- Closes the left side of a desktop banknote counter, over its control board, and is a face that customers see.
- Datum: x from the machine's middle, left negative; y rearward; z up from the table.
- Side plate: outer face at x = -95.5, from y = -132 to 132. Its lower edge is at z = 9. Its top edge is near z = 153 at y = 35 and falls to about 45 at the front. It has 3.8 mm holes at (y, z) = (-106, 45) and (-36.5, 118.5), reached from inside.
- Rear panel: outer face at y = 138, with M3 threads behind it at x = -86.5, z = 36 and 118.
- Clear the board and its plugs, out to x = -115 over y = -18 to 102, z = 27 to 89; the stacker motor, which comes through the plate, 35 mm across round (y, z) = (-51.5, 47), with terminals out to x = -115; shaft ends out to x = -112.5; and the encoder sensor at (y, z) = (88, 113), out to x = -114.
- The machine may be 260 mm wide.
- Indoor use; it must not feed a fire. 30,000 a year.

The cover has to hide a plate edge, clear electronics and resist flame, so it is an injection moulding in ABS V0 with 2.5 mm walls. Its rim reaches inward past the plate's outer face to x = -94 and hides the edge.

The side bulges to 130 mm from the middle, which leaves about 12 mm beyond the plugs for leads, and about 9 mm beyond the stacker motor's terminals. It is barrelled, with radii of 1,700 and 620 mm, and so is stiffer than a flat panel. Two creases fade out toward the front.

Two bosses, 7 mm across at the tip, run 24 and 28 mm from the wall to the plate. Screws enter them from inside, so none shows on the side. At the rear, two ears 2.3 mm thick lap the panel at z = 36 and 118 and take screws from behind.

The mould parts at the rim, and the edges taper about 2° toward the outside. Only the ear holes need a slide.

CAD program (FreeCAD, mm):

```python
"""Left cover."""

import FreeCAD as App
import Part
from FreeCAD import Vector
from math import copysign, cos, radians, tan

WALL = 2.5
SHEET = 1.5
DRAFT = 1
CLEAR = 3.4
WIDTH, INSIDE, FOOT_H = 260, 94, 6
OUTSIDE = INSIDE + SHEET
COVER = [(-129.5, FOOT_H), (139.5, FOOT_H, 4), (139.5, 144, 12), (98, 156, 130), (35, 157, 1200), (-18, 155, 78),
         (-50, 142, 3), (-48, 114, 5), (-66.5, 75.5, 10), (-100, 64.5, 200), (-135.5, 48.5)]
COVER_TAPER, TOE_SWEEP, TOE_R, COVER_EDGE = 1.3, 3.5, 10, 2
BULGE_AT, BULGE_R = (50, 70), (1700, 620)
CREASE_FROM, SHOULDER_Z, SHOULDER_RISE, SHOULDER_IN, SILL_Z, SILL_RISE, SILL_IN = -30, 111, 19, 3.5, 22, 12, 7
COVER_SCREWS = [(-106, 45), (-36.5, 118.5)]
EAR_Z, EAR_W, EAR_T = (36, 118), 12, 2.3  # ears lap the rear panel and are screwed from behind
BACK = 136.5
REAR = BACK + SHEET  # outside of the rear panel
EAR_SCREWS = [(86.5, z) for z in EAR_Z]


def outline(corners, x):
    """The rounded outline through corners (y, z, radius), at x."""
    spots = [Vector(x, y, z) for y, z, _ in corners]
    bends = []
    for k, (spot, (_, _, r)) in enumerate(zip(spots, corners)):
        a, b = (spot - spots[k - 1]).normalize(), (spots[(k + 1) % len(spots)] - spot).normalize()
        half = a.getAngle(b) / 2
        reach = r * tan(half)
        middle = spot + (b - a).normalize() * (r / cos(half) - r)
        bends.append((spot - a * reach, middle, spot + b * reach, r))
    edges = []
    for k, (start, middle, end, r) in enumerate(bends):
        edges.append(Part.LineSegment(bends[k - 1][2], start).toShape())
        if r:
            edges.append(Part.Arc(start, middle, end).toShape())
    return Part.Wire(edges)


def shifted(corners, d):
    """The corners of a closed outline, moved d inward."""
    spots, out = [Vector(c[0], c[1], 0) for c in corners], []
    for k, (spot, c) in enumerate(zip(spots, corners)):
        a, b = (spot - spots[k - 1]).normalize(), (spots[(k + 1) % len(spots)] - spot).normalize()
        moved = spot + Vector(-a.y - b.y, a.x + b.x, 0) * (d / (1 + a.dot(b)))
        r = max(c[2] - d * copysign(1, a.cross(b).z), 0.4) if len(c) > 2 and c[2] else 0
        out.append((moved.x, moved.y, r))
    return out


def drafted(corners, start, end, angle=DRAFT):
    """A prism along x that narrows from start to end."""
    far = shifted(corners, abs(end - start) * tan(radians(angle)))
    return Part.makeLoft([outline(corners, start), outline(far, end)], True, True)


def oblong(x0, x1, y0, y1, r=0):
    return [(x0, y0, r), (x1, y0, r), (x1, y1, r), (x0, y1, r)]


def cone(at, start, end, r_start, r_end):
    """A cone along x through at = (y, z)."""
    return Part.makeCone(r_start, r_end, end - start, Vector(start, *at), Vector(1, 0, 0))


def bulge(y, z):
    return WIDTH / 2 - sum((v - at) ** 2 / (2 * r) for v, at, r in zip((y, z), BULGE_AT, BULGE_R))


def flank(y, t):
    """A section of the cover's side: a barrel with a sill and a shoulder that fade out toward the front."""
    fade = (max(y - CREASE_FROM, 0) / (COVER[1][0] - CREASE_FROM)) ** 1.2
    sill, top = SILL_Z + SILL_RISE * fade, SHOULDER_Z + 3 + SHOULDER_RISE * fade
    runs = [(0, sill - 10, SILL_IN), (sill, SHOULDER_Z, 0), (top, 165, SHOULDER_IN)]
    arcs = [[Vector(bulge(y, z) - depth * fade - t, y, z) for z in (a, (a + b) / 2, b)] for a, b, depth in runs]
    upper, lower = Vector(80, y, 165), Vector(80, y, 0)
    edges = [
        Part.Arc(*arcs[0]),
        Part.LineSegment(arcs[0][2], arcs[1][0]),
        Part.Arc(*arcs[1]),
        Part.LineSegment(arcs[1][2], arcs[2][0]),
        Part.Arc(*arcs[2]),
        Part.LineSegment(arcs[2][2], upper),
        Part.LineSegment(upper, lower),
        Part.LineSegment(lower, arcs[0][0]),
    ]
    return Part.Wire([edge.toShape() for edge in edges])


def cover_body(t):
    near = shifted(COVER, t)
    far = [(y + TOE_SWEEP * (y < -120), z, c[2]) for (y, z, _), c in zip(shifted(COVER, t + COVER_TAPER), near)]
    arc = [Vector(bulge(BULGE_AT[0], z) - t, BULGE_AT[0], z) for z in (0, 80, 165)]
    axis = Vector(WIDTH / 2 - BULGE_R[0], BULGE_AT[0], 0)
    up = Vector(0, 0, 1)
    sides = Part.makePolygon([arc[2], Vector(60, BULGE_AT[0], 165), Vector(60, BULGE_AT[0], 0), arc[0]])
    profile = Part.Face(Part.Wire([Part.Arc(*arc).toShape()] + sides.Edges))
    barrel = profile.revolve(axis, up, 14).rotated(axis, up, -8)
    prism = Part.makeLoft([outline(near, INSIDE), outline(far, WIDTH / 2 + 2)], True, True)
    body = prism.common(barrel).Solids[0]

    toe = Part.Vertex(WIDTH / 2, -130, 27)
    body = body.makeFillet(TOE_R - t, [min(body.Edges, key=lambda edge: edge.distToShape(toe)[0])])
    if not t:
        boxes = [(edge, edge.BoundBox) for edge in body.Edges]
        rim = [edge for edge, b in boxes
               if (b.XMin > 100 or b.XMax > 100 and b.YMax < -125) and not (b.YMax < -110 and b.ZLength > 25)]
        body = body.makeFillet(COVER_EDGE, rim)
    side = Part.makeLoft([flank(y, t - 0.3) for y in range(-150, 151, 50)], True, False, False, 8)
    return body.common(side)


def make_right_cover():
    cavity = cover_body(WALL)
    for at in COVER_SCREWS:
        root = 7 / 2 + (WIDTH / 2 - OUTSIDE) * tan(radians(DRAFT))
        cavity = cavity.cut(cone(at, OUTSIDE, WIDTH / 2, 7 / 2, root))
    part = cover_body(0).cut(cavity)
    for at in COVER_SCREWS:
        part = part.cut(cone(at, OUTSIDE, bulge(*at) - WALL, 1.45, 1.22))
    for z in EAR_Z:
        ear = oblong(REAR, REAR + EAR_T, z - EAR_W / 2, z + EAR_W / 2, 0.6)
        halves = [drafted(ear, INSIDE, INSIDE - EAR_W, 0.5), drafted(ear, INSIDE, INSIDE + EAR_W / 2)]
        part = part.fuse(halves)
    for x, z in EAR_SCREWS:
        part = part.cut(Part.makeCylinder(CLEAR / 2, 10.5, Vector(x, REAR - 0.5, z), Vector(0, 1, 0)))
    return part


result = make_right_cover().mirror(Vector(0, 0, 0), Vector(1, 0, 0))
Part.show(result)
```
